Background: a ducted quadcopter carries its battery on a top plate, which also ties the ducts together. Design that plate. Datum: midway between the four rotors, on the plate's underside; nose toward −y, sizes in mm.

- Duct bosses below, for M2 screws, at (±17.3, ±8.3) and (±17.3, ±60.7).
- Standoffs, M2, at (±12.5, −67.5) and (±8, 55.5).
- Propellers 63.5 across turn below, at (±43.5, ±34.5); leave their discs open.
- A camera lens 12.2 across swings up to the plate's level between the nose standoffs, near y = −66.
- Battery leads rise at (0, 49.5) through a bought grommet made for a 6.5 hole in a 2 mm panel.
- The pack lies across the centre, under a strap 12 wide. In a hard landing it presses with 30 N.
- Low mass matters. The workshop cannot cut carbon.
- Yearly need: 3,000.

The grommet fixes the thickness at 2 mm. Aluminium 7075-T6, routed and anodised, gives the strength that a skeleton plate needs.

The outline runs from screw to screw and stays in the channel between the propellers. Four ears reach the duct bosses beside the battery, so its load goes straight into the ducts. With 30 N at the centre, between ears 34.7 mm apart, the moment is 260 N·mm. Even if the 3.5 mm crossbar between the middle windows takes it alone, the stress is 111 MPa, against a yield of about 480 MPa.

Slots of 2.6 × 12.5 mm at x = ±12.7 take the strap. The nose forks round the camera, so the lens can swing up. To save mass, two 6 × 12 mm windows toward the tail leave rails about 2 mm wide, and the neck behind the camera is 3.6 mm wide and narrows to 3.4 mm at y = −25. Window corners of 0.8 mm suit a 1.5 mm cutter. A 2.2 mm hole sits in the neck at y = −29.7.

CAD program (build123d, mm):

```python
"""Spine."""

from math import atan2, cos, radians, sin, sqrt
from build123d import *

MOTOR_X, MOTOR_Y = 43.5, 34.5
PLATE_T = 2
POST_X, POST_Y = 12.5, -67.5  # camera posts
TAIL_X, TAIL_Y = 8, 55.5  # tail posts
LEAD_Y = 49.5  # battery lead through the spine
CLEAR_D = 2.2
BOSS_R = 37
EAR_AT = 135
END_AT = 225
PLATE_FILLET = 1.1
LOBE_R, TAIL_LOBE_R, NECK_HOLE_Y, LEAD_HOLE_D, WINDOW_R = 2.8, 2.6, -29.7, 6.5, 0.8
STRAP_X, STRAP_SLOT = 12.7, (2.6, 12.5)
LADDER_W, LADDER_L, LADDER_Y = 6, 12, (24, 38)
NOSE_WINDOW = [(8.6, -59.9), (12, -65.4), (15.6, -59.9)]
NECK_WINDOW = [(0, -22), (3.6, -12.6), (-3.6, -12.6)]
PAD_WINDOWS = [[(-3, -10.3), (3, -10.3), (5.5, -2), (-5.5, -2)], [(-4.7, 1.5), (4.7, 1.5), (1, 10.7), (-1, 10.7)]]
CORNERS = [(1, -1), (-1, -1), (1, 1), (-1, 1)]  # front left, front right, rear left, rear right


def polar(r, angle, x=0, y=0):
    return x + r * cos(radians(angle)), y + r * sin(radians(angle))


def by_rotor(r, angle):
    """A point at r and angle from the front left rotor's axis."""
    return polar(r, angle, MOTOR_X, -MOTOR_Y)


def fourfold(point):
    return [(sx * abs(point[0]), sy * abs(point[1])) for sx, sy in CORNERS]


EAR, END = by_rotor(BOSS_R, EAR_AT), by_rotor(BOSS_R, END_AT)
POSTS = [(POST_X, POST_Y), (-POST_X, POST_Y)]
TAIL_POSTS = [(TAIL_X, TAIL_Y), (-TAIL_X, TAIL_Y)]


def belt(half):
    """A face that is symmetric about Y, drawn like a belt round circles (x, y, r), anticlockwise; a negative r is a hollow."""
    circles = half + [(-x, y, r) for k, (x, y, r) in reversed(list(enumerate(half))) if x or 0 < k < len(half) - 1]
    runs = []
    for (x0, y0, r0), (x1, y1, r1) in zip(circles, circles[1:] + circles[:1]):
        way = atan2(y1 - y0, x1 - x0) - atan2(r1 - r0, sqrt((x1 - x0) ** 2 + (y1 - y0) ** 2 - (r1 - r0) ** 2))
        out = Vector(sin(way), -cos(way))
        runs.append((Vector(x0, y0) + out * r0, Vector(x1, y1) + out * r1))
    edges = []
    for (a, b), (c, _) in zip(runs, runs[1:] + runs[:1]):
        edges += [Edge.make_line(a, b), Edge.make_tangent_arc(b, b - a, c)]
    return Face(Wire(edges))


def rounded(points, radius):
    """A polygon with round corners."""
    face = Face(Wire.make_polygon(points))
    face = face if face.normal_at().Z > 0 else -face
    return face.fillet_2d(radius, face.vertices())


half = [(0, -58.6, -1.1), (3.4, -59.3, 1), (5, -61.7, -1.2), (POST_X, POST_Y, 3), (*END, LOBE_R),  # nose fork
        (6.3, -55.9, -2), (3.8, -53, -2), (3.8, -33.6, -2), (0, NECK_HOLE_Y, 3), (4.7, -25, -3),  # neck
        (8.3, -10.1, -1.2), (*EAR, LOBE_R), (19, -3, -2.5), (19, 3, -2.5), (EAR[0], -EAR[1], LOBE_R), (10.3, 8.6, -2),  # ears
        (6.3, 16, -2), (3, 21, 2), (14, 44, -9),  # ladder
        (END[0], -END[1], LOBE_R), (TAIL_X, TAIL_Y, TAIL_LOBE_R), (2, 56.8, -2.5)]  # tail fork
with BuildPart() as spine:
    with BuildSketch():
        add(belt(half))
        for sx in (1, -1):
            add(rounded([(sx * x, y) for x, y in NOSE_WINDOW], WINDOW_R), mode=Mode.SUBTRACT)
        for window in (NECK_WINDOW, *PAD_WINDOWS):
            add(rounded(window, WINDOW_R), mode=Mode.SUBTRACT)
        with Locations((STRAP_X, 0), (-STRAP_X, 0)):
            RectangleRounded(*STRAP_SLOT, WINDOW_R, mode=Mode.SUBTRACT)
        with Locations([(0, y) for y in LADDER_Y]):
            RectangleRounded(LADDER_W, LADDER_L, PLATE_FILLET, mode=Mode.SUBTRACT)
    extrude(amount=PLATE_T)
    with Locations(Plane.XY.offset(PLATE_T)):
        with Locations(fourfold(EAR) + fourfold(END) + POSTS + TAIL_POSTS + [(0, NECK_HOLE_Y)]):
            Hole(CLEAR_D / 2)
        with Locations((0, LEAD_Y)):
            Hole(LEAD_HOLE_D / 2)

result = spine.part
```
